On our scroll saw an 8 mm square steel post carries the foot that holds the work down. I need the part that guides this post on the frame's nose and lets the user clamp it at any height.

Datum: on the nose's left face, at the post's fore-and-aft centre and the clamp screw's height. The post stands upright, its centre 9 mm off the face. Two M4 screws go into the nose 23.5 and 37.5 mm behind the datum, 3.5 mm above it. The clamp screw is an M6 stud from the left; its knob needs the thread to end at least 2 mm short of the knob's stem, which stops 25 mm off the face.

Parts on the post must meet your part 7 mm above and below the datum, as end stops. The clamp presses with up to 1,250 N. The foot pushes up with 30 N, 55 mm in front of the post. 12,000 a year.

A square post needs a square guide, or the foot would swing round. I die cast the bracket in aluminium A380, core the guide with a slide, and broach it to 8.2 mm. That gives 0.1 mm a side to slide in. The clamp takes up the play across the saw, but not the 0.2 mm fore and aft: work that lifts the foot can tip the post in its 14 mm guide from a full lean forward to a full lean back, and the foot then rises by up to 2 x 0.2 / 14 x 55 = 1.6 mm.

The guide block is 14 mm high, so its ends are the two stops. It is 16 mm wide and reaches 17 mm off the nose, which leaves 3.9 mm of wall outside and, after draft, about 3.7 mm at the sides. Under full clamping the two side walls share 1,250 N over 2 x 3.7 x 13.5 mm, about 13 MPa.

A 12 mm boss carries the M6 thread out to 22 mm from the face, 3 mm short of the knob. From there to the post's hole the stud has 8.9 mm of thread, so hand clamping will not strip the aluminium.

A 4 mm flange runs back along the nose to the two screws, with 4.8 mm holes.

The model, in OpenSCAD:

```openscad
/*
Post bracket. Drawn from the left: a flange on the nose, a square guide and a boss for the knob.

X runs forward from the post's centre, Y up from the bench and Z out from the saw's middle plane.
The brief's datum is at (0, 270, 19).
*/

$fn = 96;

DRAFT = 2;
NOSE_HALF = 19;
NOSE_SCREW_X = [-78, -92];
NOSE_SCREW_Z = 273.5;
POST_X = -54.5;
POST_Y = -28;
POST = 8;
BRACKET_BOTTOM = 263;
BRACKET_TOP = 277;
POST_KNOB_Z = 270;
GUIDE = POST + 0.2;
KNOB_END = 41;
THREAD_D = 6;
THREAD_LENGTH = 10.5;

machined = true;

rear = NOSE_SCREW_X[1] - POST_X - 6;
height = BRACKET_TOP - BRACKET_BOTTOM;
middle = (BRACKET_BOTTOM + BRACKET_TOP) / 2;
eps = 0.01;

// Convex outline, narrowing upwards
module tapered(h, taper) {
    hull() {
        linear_extrude(eps) children();
        translate([0, 0, h - eps])
            linear_extrude(eps) offset(delta = -h * tan(taper)) children();
    }
}

// Space above the flange's step, widening upwards
module step_cutter(h, taper) {
    module outline()
        polygon([
            [-10, BRACKET_TOP - 1],
            [1, BRACKET_TOP - 1],
            [1, 280],
            [-16, 280],
        ]);

    hull() {
        translate([0, 0, -eps]) linear_extrude(eps) outline();
        translate([0, 0, h])
            linear_extrude(eps) offset(r = h * tan(taper)) outline();
    }
}

module flange() {
    translate([0, 0, NOSE_HALF]) {
        // The slope runs on down inside the guide block
        tapered(4, 3)
            offset(r = 3) offset(delta = -3)
                polygon([
                    [rear, 267],
                    [3.5, 267],
                    [-16, 280],
                    [rear, 280],
                ]);

        // Low front end
        difference() {
            tapered(4, 3)
                translate([-11, 267]) square([11, BRACKET_TOP - 267]);
            step_cutter(4, 3);
        }
    }
}

// Upright corner of the guide block: radius r at the foot, top edge rounded by fillet
module corner_post(h, r, taper, fillet) {
    steps = 12;
    centre = r - (h - fillet) * tan(taper) - fillet / cos(taper);

    rotate_extrude()
        polygon(concat(
            [[0, 0], [r, 0]],
            [for (i = [0:steps])
                let (a = taper + (90 - taper) * i / steps)
                [centre + fillet * cos(a), h - fillet + fillet * sin(a)]],
            [[0, h]]
        ));
}

module block() {
    translate([0, middle, NOSE_HALF])
        hull()
            for (x = [-1, 1], y = [-1, 1])
                translate([x * (16 / 2 - 1), y * (height / 2 - 1), 0])
                    corner_post(36 - NOSE_HALF, 1, 1, 0.6);
}

// Boss for the knob
module boss() {
    translate([0, POST_KNOB_Z, 36 - eps])
        cylinder(h = KNOB_END - 36 + eps, r1 = 6, r2 = 6 - (KNOB_END - 36) * tan(3));
}

difference() {
    union() {
        flange();
        block();
        boss();
    }

    // Screw holes, narrowing towards the nose
    for (x = NOSE_SCREW_X)
        translate([x - POST_X, NOSE_SCREW_Z, NOSE_HALF - eps])
            cylinder(
                h = 4 + 2 * eps,
                r1 = 2.4 - (4 + eps) * tan(DRAFT),
                r2 = 2.4 + eps * tan(DRAFT)
            );

    if (machined) {
        // Guide
        translate([0, middle, -POST_Y])
            cube([GUIDE, height, GUIDE], center = true);

        // Knob hole
        translate([0, POST_KNOB_Z, KNOB_END - THREAD_LENGTH])
            cylinder(h = THREAD_LENGTH + eps, d = THREAD_D);
    }
}
```
